This plate ties the six legs of a motion platform to a concrete floor; 100 are needed a year. From its centre, the foot bearings sit in three pairs at 715 mm radius, 75 mm either side of the radius, with the pairs 120° apart. Each bearing is a ring Ø80 × 13 whose top must stand 9.5 mm above the plate. A Ø106 disc holds it down with four M6 screws on a Ø91 circle, and below the ring a Ø56 washer, 3 mm thick, turns with the leg. Each leg pushes or pulls with up to 4 kN at 29° to 58° above level. One M12 floor anchor stands midway between the bearings of each pair. A cabinet in the middle and cable ducts along the edges are screwed on with M3 to M6, and 410 mm wide skirts of the cabinet hang below the top face, 371 mm from the centre. Inside the cabinet, an M5 screw clamps the ring terminal of the protective earth to the plate's top face. The plate may take up 1,650 × 1,450 mm of floor, indoors, and should be light.

The floor takes the legs' push, and the anchor between each pair of feet takes their pull, so the plate is mainly a tie between feet and needs no ribs. I cut it by laser from 8 mm S235, 1,495 × 1,299 mm, and powder coat it, with the bearing seats, the threads and a Ø12 spot round the M5 earth hole masked. The coat would insulate the earth's terminal, and keep the rings out of their seats.

The ring's height puts its seat 3.5 mm deep. A Ø72 hole goes on through for the washer, whose underside ends 6.5 mm down, 1.5 mm clear of the floor. The remaining ledge is 4.5 mm thick. Plate this large is never quite flat, so each seat is milled from the face beside it.

The M6 threads use the full 8 mm. The Ø14 anchor holes lie 75 mm from each bearing, which leaves 22 mm between the disc's edge and the hole's centre line.

Three windows behind the feet take out 15 kg, and their inner edges leave room for the cabinet's skirts. The ducts' M3 holes are tapped 8 mm into the edge at mid-thickness, so none of the ducts' screws stands on the top face.

CAD program (build123d, mm):

```python
"""Base plate."""

import math
from build123d import *

TAN30 = math.tan(math.radians(30))
LEAD_IN = 0.5
PITCH = {3: 0.5, 4: 0.7, 5: 0.8, 6: 1.0, 8: 1.25, 10: 1.5}
TAP_DRILL = {3: 2.5, 4: 3.3, 5: 4.2, 6: 5.0, 8: 6.8, 10: 8.5}
DRILL_POINT = 0.3  # in diameters
FOOT_R, HEAD_R, PAIR_GAP = 715, 400, 150
LEG_L = 645
PIN_HEIGHT = 45
CORNERS = (0, 120, 240)
BASE_LONG, BASE_SHORT, BASE_T, BASE_CORNER_R = 1280, 220, 8, 15
BASE_APOTHEM = (BASE_LONG + 2 * BASE_SHORT) * TAN30 / 2
WINDOW_OUT, WINDOW_SIDE, WINDOW_R, WINDOW_TIP_R = 638, 380, 60, 6
ANCHOR_D = 14
EDGE_SCREW = 3
EDGE_TAP_DEPTH = 8
EDGE_SCREW_Z = BASE_T / 2
EARTH_SCREW, EARTH_AT = 5, (-110, -345)
SHEET_T = 1.5
DUCT_FACES = (330, 90, 210)
DUCT_W = 115
DUCT_HALF = 462
DUCT_MID = BASE_APOTHEM + SHEET_T - DUCT_W / 2
DUCT_SCREWS = [226 * k for k in range(-2, 3)]
SADDLE_AT = 75
SADDLE_SCREW = 4
SADDLE_HOLES = [(-17, 0), (17, 0)]
HOOD_APOTHEM = 371
HOOD_INSIDE = HOOD_APOTHEM - SHEET_T
HOOD_PLAY = 2.5  # all round, so that the skirts of the welded hood drop into the base's windows
WINDOW_IN = HOOD_INSIDE - HOOD_PLAY
HOOD_SCREWS = (-160, 160)
CLEAT_SCREW = 6
CLEAT_HOLE_AT = 26
FRONT_FACE = 270
DISC_PCD, DISC_SCREW = 91, 6
RING_D = 80
RING_SINK = 3.5
RING_SHOULDER_D = 72
TRAY_FAR = 320
TRAY_SCREW = 6


def turn(x, y, angle):
    """The point (x, y) turned about the origin."""
    a = math.radians(angle)
    return x * math.cos(a) - y * math.sin(a), x * math.sin(a) + y * math.cos(a)


def polar(d, angles):
    return [turn(d / 2, 0, a) for a in angles]


def three_cornered(reach, apothem, radius, toward):
    """Corners of a triangle of that apothem, cut off at reach; one short side faces toward."""
    half = (2 * apothem - reach) * TAN30
    return [(*turn(reach, s * half, toward + a), radius) for a in CORNERS for s in (-1, 1)]


def facing(angle, r, z):
    """A frame lying flat, r from the centre, whose y points outward at angle."""
    return Rot(0, 0, angle - 90) * Pos(0, r, z)


def on_wall(angle, across, z, r=HOOD_APOTHEM):
    """A frame on an upright face: z points outward at angle, y up."""
    return facing(angle + 180, -r, z) * Rot(90, 0, 0) * Pos(across, 0, 0)


def plan(place, x, y):
    at = (place * Pos(x, y)).position
    return at.X, at.Y


FOOT_Z = BASE_T + PIN_HEIGHT
FOOT_PLAN = [turn(s * PAIR_GAP / 2, -FOOT_R, a) for a in CORNERS for s in (-1, 1)]
HEAD_PLAN = [turn(-s * PAIR_GAP / 2, -HEAD_R, a + 60 * s) for a in CORNERS for s in (-1, 1)]
HEAD_Z = FOOT_Z + math.sqrt(LEG_L**2 - math.dist(FOOT_PLAN[0], HEAD_PLAN[0]) ** 2)
PAD_Z = HEAD_Z + PIN_HEIGHT
SEATS = [Pos(*p, BASE_T) * Rot(0, 0, CORNERS[k // 2]) for k, p in enumerate(FOOT_PLAN)]
SEATS += [Pos(*p, PAD_Z) * Rot(0, 0, CORNERS[k // 2] + (60 if k % 2 else -60)) * Rot(180, 0, 0) for k, p in enumerate(HEAD_PLAN)]
DISC_HOLES = polar(DISC_PCD, (45, 135, 225, 315))
DRIVE_FACES = [(210, 1), (330, -1), (330, 1), (90, -1), (90, 1), (210, -1)]  # each leg's duct, and its end of it
DUCT_ENDS = [facing(face, DUCT_MID, BASE_T) * Rot(0, 0, -90 * end) * Pos(0, -DUCT_HALF) for face, end in DRIVE_FACES]
OUTER = [end for _, end in DRIVE_FACES]  # 1 or -1: the saddle for each leg's cables lies as it is, or turned by 180 degrees
SADDLES = [end * Pos(0, SADDLE_AT) * Rot(0, 0, 90 - 90 * s) for end, s in zip(DUCT_ENDS, OUTER)]
SADDLE_TAPS = [plan(saddle, *at) for saddle in SADDLES for at in SADDLE_HOLES]
STILTS = [(0, 0)] + [turn(TRAY_FAR - 20, s * 95, a - 90) for a in CORNERS for s in (-1, 1)]
EDGE_SEATS = [on_wall(face, at, EDGE_SCREW_Z, BASE_APOTHEM + SHEET_T) for face in DUCT_FACES for at in DUCT_SCREWS]
EDGE_HOLES = [seat * Pos(0, 0, -SHEET_T) for seat in EDGE_SEATS]
CLEATS = [facing(a + FRONT_FACE, HOOD_INSIDE, BASE_T) * Pos(at, 0) for a in CORNERS for at in HOOD_SCREWS]
CLEAT_TAPS = [plan(cleat, 0, -CLEAT_HOLE_AT) for cleat in CLEATS]
DOWN = (Align.CENTER, Align.CENTER, Align.MAX)


def outline(corners, plane=Plane.XY):
    """A sketch through corners (x, y), or (x, y, radius) where they are rounded."""
    with BuildSketch(plane) as sketch:
        Polygon(*[c[:2] for c in corners], align=None)
        for x, y, *radius in corners:
            if radius and radius[0]:
                fillet(sketch.vertices().sort_by_distance((x, y, 0))[0], radius[0])
    return sketch.sketch


def chamfered(profile):
    """The (diameter, z) points of a profile whose corners may have a chamfer as their third size."""
    points = []
    for before, (d, z, *size), after in zip(profile[-1:] + profile[:-1], profile, profile[1:] + profile[:1]):
        for other in (before, after) if size else ():
            share = size[0] / math.hypot((other[0] - d) / 2, other[1] - z)
            points.append((d + (other[0] - d) * share, z + (other[1] - z) * share))
        points += [] if size else [(d, z)]
    return points


def half_section(profile):
    return outline([(d / 2, z) for d, z in chamfered(profile)], Plane.XZ)


def drill_depth(size, depth):
    return depth + 3 * PITCH[size]


def blind_hole(d, depth):
    """Drills down from the current locations, and leaves the drill's point."""
    with BuildPart(mode=Mode.PRIVATE) as hole:
        revolve(half_section([(0, 0), (0, -depth - DRILL_POINT * d), (d, -depth), (d, 0)]), Axis.Z)
    add(hole.part, mode=Mode.SUBTRACT)


def tapped_hole(size, depth):
    Cylinder(size / 2, depth, align=DOWN, mode=Mode.SUBTRACT)
    blind_hole(TAP_DRILL[size], drill_depth(size, depth))


BASE_OUTLINE = three_cornered((2 * BASE_LONG + BASE_SHORT) * TAN30 / 2, BASE_APOTHEM, BASE_CORNER_R, FRONT_FACE)
WINDOW = [(s * (2 * WINDOW_SIDE - y) * TAN30, -y, r) for s, y, r in ((-1, WINDOW_OUT, WINDOW_R), (1, WINDOW_OUT, WINDOW_R), (1, WINDOW_IN, WINDOW_TIP_R), (-1, WINDOW_IN, WINDOW_TIP_R))]
WINDOWS = [[(*turn(x, y, a), r) for x, y, r in WINDOW] for a in CORNERS]
ANCHORS = [turn(0, -FOOT_R, a) for a in CORNERS]


def swivel_seat():
    """The seat of the bearing's outer ring, room for the clamp washer and four tapped holes, at the current locations."""
    with BuildPart(mode=Mode.PRIVATE) as seat:
        revolve(half_section([(0, 0), (0, -RING_SINK), (RING_D, -RING_SINK), (RING_D, -LEAD_IN), (RING_D + 2 * LEAD_IN, 0)]), Axis.Z)
    add(seat.part, mode=Mode.SUBTRACT)
    Hole(RING_SHOULDER_D / 2)
    with Locations(*DISC_HOLES):
        Hole(DISC_SCREW / 2)


with BuildPart() as plate:
    extrude(outline(BASE_OUTLINE), BASE_T)
    for window in WINDOWS:
        extrude(outline(window), BASE_T, mode=Mode.SUBTRACT)
    with Locations(*ANCHORS):
        Hole(ANCHOR_D / 2)
    with Locations(*SEATS[:6]):
        swivel_seat()
    with Locations(*STILTS):
        Hole(TRAY_SCREW / 2)
    with Locations(*SADDLE_TAPS):
        Hole(SADDLE_SCREW / 2)
    with Locations(*CLEAT_TAPS):
        Hole(CLEAT_SCREW / 2)
    with Locations(EARTH_AT):
        Hole(EARTH_SCREW / 2)
    with Locations(*EDGE_HOLES):
        tapped_hole(EDGE_SCREW, EDGE_TAP_DEPTH)

result = plate.part
```
